- Closes one side of a tracked robot's hull and carries that side's track frame and drive. Coordinates are (y aft, z above ground), in mm.
- Welds to a folded belly whose outer faces run through (-399, 222), (-425, 196), (-425, 126), (-399, 100), (435, 100), (461, 126), (461, 222), with 6 mm outside bend radii. A deck rail, 16 mm wide and 10 high, welds along the inner face from y -380.5 to 439.5, with its top at z 222. The deck's underside is at z 224.
- Drive housing on the outer face at (425, 160): 56 mm spigot, 3.7 long, and 82 mm flange. Four M5 screws on a 70 mm circle, at 45°, pass on into a reducer that bears on the inner face.
- Track frame, held by M8 screws: z 113 at y 270, 162, 54, -54, -162, -270; z 140 at y 324 to -324 every 108; and (-361, 190).
- In a 3 g bump the track pushes up with 1,200 N, 71 mm outside the wall.
- Outdoors, wet and muddy; 120 a year.

The wall must weld tight to a folded sheet and hold many accurately placed screws. Flat 5052-H32 sheet welds well, and the laser cuts outline and holes in one setting, without tooling.

I make it 4 mm thick. That is just more than the housing's 3.7 mm spigot, so flange and reducer clamp on the wall and not on each other. The load's 85 N m of tilt spreads over 14 screws in two rows and one high point.

The lower and front edges follow the belly, with the same 6 mm corners. The tail edge doesn't: the drive's flange reaches y 466, so I carry the wall on to 468, 7 mm past the belly, and the flange bears all round. The top stops at 224, under the deck.

The drive's hole is 56.3 mm, with four of 5.5 round it; the frame's holes are 9 mm. Nothing is handed, so one cut piece serves both sides.

CAD program (CadQuery, mm):

```python
"""Side wall, drawn lying flat: X is the brief's y, Y is its z, and the thickness runs along Z."""

import cadquery as cq

CLEAR = {2.5: 2.9, 3: 3.4, 4: 4.5, 5: 5.5, 6: 6.6, 8: 9}  # ISO 273 medium
SHEET_T, PLATE_T = 3, 4
FLOOR_Z = 100
RIM_Z = 222
FACET = 26
NOSE_Y = -425
WALL_TAIL_Y = 468
GASKET_ROOM = 2
DECK_Z = RIM_Z + GASKET_ROOM
BELT_T = 7
RIB_H = 6
WHEEL_D = 80
WHEEL_Z = RIB_H + BELT_T + WHEEL_D / 2
SPROCKET_AT = (425, 160)
TOWER_AT = (-361, 190)  # the track frame's one high screw
ARM_PITCH = 108
FIRST_PIVOT_Y = 270
ARM_COUNT = 7
ARM_AXLE = (40, -60)
ARM_POST = (54, 27)
PIVOT_Z = WHEEL_Z - ARM_AXLE[1]
PIVOT_Y = [FIRST_PIVOT_Y - k * ARM_PITCH for k in range(ARM_COUNT)]
FLANGE_CIRCLE = 70
SPIGOT_D = 56

PIVOTS = [(y, PIVOT_Z) for y in PIVOT_Y]
POSTS = [(y + ARM_POST[0], z + ARM_POST[1]) for y, z in PIVOTS]
MOUNTS = [*POSTS, *PIVOTS[:-1], TOWER_AT]


def hull_corners(top, tail):
    """The hull's side view, from the nose's top edge under the floor to the tail's."""
    return [(NOSE_Y + FACET + top - RIM_Z, top), (NOSE_Y, RIM_Z - FACET), (NOSE_Y, FLOOR_Z + FACET), (NOSE_Y + FACET, FLOOR_Z),
            (tail - FACET, FLOOR_Z), (tail, FLOOR_Z + FACET), (tail, top)]


wall = (
    cq.Workplane("XY")
    .polyline(hull_corners(DECK_Z, WALL_TAIL_Y))
    .close()
    .extrude(PLATE_T)
    .edges("|Z")
    .fillet(2 * SHEET_T)
)
wall = wall.faces(">Z").workplane(origin=(0, 0, 0)).pushPoints([SPROCKET_AT]).hole(SPIGOT_D + 0.3)
wall = (
    wall.faces(">Z")
    .workplane(origin=(*SPROCKET_AT, 0))
    .polarArray(FLANGE_CIRCLE / 2, 45, 360, 4)
    .hole(CLEAR[5])
)
wall = wall.faces(">Z").workplane(origin=(0, 0, 0)).pushPoints(MOUNTS).hole(CLEAR[8])

result = wall
```
